We need the top and sides of a 2U high-voltage supply, removable for service. Measure x from mid-width (right seen from the rear), y from the chassis's outer rear face, z from its underside, in mm.

The chassis is 431.2 wide, with sides 83 high and a rear wall 86 high. Each side has M3 threads at (y,z) (13,70), (40,13), (190,13) and (340,13), and a 5 mm notch, open at the top, whose round bottom is centred on (100,75). The front panel's back is at y 367.

Fans push 65 m³/h out through chassis windows at z 23–73: left y 263–311, right y 203–347. The top is blocked by the next unit. Inside, a coil at 14.1 kV peak reaches z 77.25, and a safety switch at x 56, y 293 must be held down to z 86.5.

Limits: 88.9 high, 450 wide over screw heads, IP20. It must be earthed through its screws, and hands will touch its edges. Indoors, 0 to 35 °C; 300 a year.

An inverted U closes the top and both sides with two bends. It is 1.5 mm galvanised steel, laser-cut, bent and powder-coated, with bare earth points at the screws.

The outside is 435 mm wide, and the top lies at 88 mm. That puts the underside at 86.5 mm, where it holds the safety switch down. It also leaves 9.25 mm of air over the coil: 14.1 kV / 9.25 mm = 1.5 kV/mm, about half of what air stands. The inside is 432 mm wide, 0.4 mm clear of the chassis on each side.

Air leaves through six slots on the left and 18 on the right, each 5 × 50 mm. Their 5,900 mm² pass 0.018 m³/s at about 3 m/s, and 5 mm is narrow enough for IP20.

Each side has four 4 mm holes for the M3 screws, and a fifth for a pressed-in pin that drops into the notch. The pin is nearer the rear, so the cover fits one way round only, and it must rise 10 mm before it can slide. Ends, lower rims and vents are broken 0.25 mm for the hands.

The model, in CadQuery:

```python
"""Cover."""

import cadquery as cq

WIDTH, HEIGHT, DEPTH = 435, 88, 367
SHEET, BEND_R = 1.5, 1.5
EDGE_BREAK = 0.25  # on the cut edges that a hand meets
SEAM = 0.5
COVER_SCREWS = [(13, 70), (40, 13), (190, 13), (340, 13)]  # (y, z); the first holds a tab bent forward from the chassis's rear wall
COVER_PIN_AT = (100, 75)
VENT_W = 5
VENT_PITCH = 8
EXHAUSTS = [(-1, (287, 48), 6), (1, (275, 48), 18)]
EXHAUST_H = 50


def folded(width, top, radius):
    """A block from the seam up to top, its two upper long edges rounded."""
    return (
        cq.Workplane("XY", origin=(0, 0, SEAM))
        .box(width, DEPTH - SEAM, top - SEAM, centered=(True, False, False))
        .edges("|Y and >Z")
        .fillet(radius)
    )


deburred = True

cover = folded(WIDTH, HEIGHT, BEND_R + SHEET).cut(
    folded(WIDTH - 2 * SHEET, HEIGHT - SHEET, BEND_R)
)
for side, (y, z), slots in EXHAUSTS:
    cover = cover.cut(
        cq.Workplane("YZ", origin=(0, y, z))
        .rarray(VENT_PITCH, 1, slots, 1)
        .slot2D(EXHAUST_H, VENT_W, 90)
        .extrude(side * WIDTH / 2)
    )
if deburred:  # ends, lower rims and vents, on both faces
    vents = cover.edges("not |X").edges(
        cq.selectors.BoxSelector((-WIDTH, 200, 20), (WIDTH, 350, 76))
    )
    cover = cover.edges("<Y or >Y or <Z").add(vents).chamfer(EDGE_BREAK)
cover = cover.cut(
    cq.Workplane("YZ")
    .pushPoints(COVER_SCREWS + [COVER_PIN_AT])
    .circle(4 / 2)
    .extrude(WIDTH / 2, both=True)
)

result = cover
```
